A long hydraulic cylinder lies on top of a crane boom, bolted by a flange at its front end. Its rear part needs a support so that it doesn't shake.

Dimensions are from the boom's axis, in mm.

- Cylinder axis: 52 to the side, 178 up. At the support it wears a band of 64 mm diameter and 20 mm length, 975 mm behind the flange.
- Boom roof: its ridge is 103 up, above the axis, and it falls at 20 degrees. The sheet is flat from 5 to 69 to the side.
- A 12 mm oil pipe runs along the outer flank of the cylinder; its underside is 176 up. A second one runs along the top, in a clamp that stands on the band. Both pipes pass 6 mm off the barrel.
- Load: 450 N downward, with road shocks.
- The boom can fold down past the vertical; the cylinder then hangs under it.
- The cylinder must lift straight out for service.
- Five a year.

The load is small, and the cylinder has to come out upward, so an open saddle carries it: one upright plate of 8 mm S355, laser-cut and welded across the roof.

The saddle has a radius of 32.3 mm, 0.3 mm more than the band, which is wider than the plate and keeps it off the barrel. The plate ends at 170 mm, 8 mm below the cylinder's axis. So it holds the band from the sides but never closes over it, and the oil pipe passes 6 mm above.

Its foot is cut at 20 degrees to match the roof, and stands between 20 and 68 mm to the side. That is all on flat sheet, clear of both bends, so the weld has an even gap. Above the foot the plate widens to 76 mm to carry the saddle's horns.

The saddle alone has nothing to hold the cylinder down: when a road shock throws it up, or the boom is folded past the vertical, its rear part would leave the saddle and shake on the flange. So the plate has two level slots, 22 mm wide and 6 mm high, for a 20 mm polyester strap with a buckle. Their edges are rounded by hand to a radius of 2 mm, so that they don't cut the strap. They are centred 16 mm to each side of the cylinder's axis and 130 mm up, which leaves 10 mm of plate between them and 7 mm at the outer edge. The strap crosses the barrel in front of the band and its clamp and again behind them, under both pipes, and passes through the plate by a slot on each side. Its buckle sits on the barrel between the two pipes, as it is too thick to go under them. The strap is undone and drawn out of the slots before the cylinder is lifted out.

The model, in CadQuery:

```python
"""Ram rest. A saddle under the cylinder's rear part, with slots for the strap that holds it down. From the boom's axis, x is to the side and y is up; z runs along the boom."""

import math
import cadquery as cq

PLATE_T = 8
SHELL_T = 5
PAD = (100, 30, 9)
PAD_PLAY = 0.25
PAD_SHIM = 1.5  # under each pad on which the boom's sections slide in one another
STAGE_STEP = SHELL_T + PAD_SHIM + PAD[2] + PAD_PLAY
ROOF_SLOPE = 20  # degrees, of the boom sections' upper and lower faces
HEXAGONS = [(79 - k * STAGE_STEP, 97 - k * STAGE_STEP) for k in range(3)]  # from the axis to the upright and to the sloping faces
RAM_AT = (52, 178)
RAM_D = 60
RAM_BAND = RAM_D + 4
STRAP_SLOT, STRAP_EDGE = (22, 6), 2  # width and height, for a 20 mm strap; the radius of the slots' edges
STRAP_AT = (16, 130)  # to each side of the cylinder's axis, and up from the boom's

y, z = RAM_AT  # the names y and z are the cylinder's places to the side and up, along the model's x and y
ridge = HEXAGONS[0][1] / math.cos(math.radians(ROOF_SLOPE))
slope = math.tan(math.radians(ROOF_SLOPE))

rest = (
    cq.Workplane("XY")
    .polyline([
        (y - 32, ridge - (y - 32) * slope),
        (y + 16, ridge - (y + 16) * slope),
        (y + 38, z - 40),
        (y + 38, z - 8),
        (y - 38, z - 8),
        (y - 38, z - 40),
    ])
    .close()
    .extrude(PLATE_T)
)
rest = rest.edges("|Z").filter(lambda e: abs(e.Center().y - (z - 40)) < 0.01).fillet(10)
rest = rest.edges("|Z").filter(lambda e: abs(e.Center().y - (z - 8)) < 0.01).fillet(3)

saddle = cq.Workplane("XY").center(*RAM_AT).circle(RAM_BAND / 2 + 0.3).extrude(PLATE_T)
slots = (
    cq.Workplane("XY")
    .pushPoints([(y + hand * STRAP_AT[0], STRAP_AT[1]) for hand in (1, -1)])
    .slot2D(*STRAP_SLOT)
    .extrude(PLATE_T)
)
rest = rest.cut(saddle).cut(slots)

# the slots' edges on both faces
rest = (
    rest.edges()
    .filter(lambda e: abs(e.Center().y - STRAP_AT[1]) < STRAP_SLOT[1] and abs(e.Center().z - PLATE_T / 2) > 1)
    .fillet(STRAP_EDGE)
)

result = rest
```
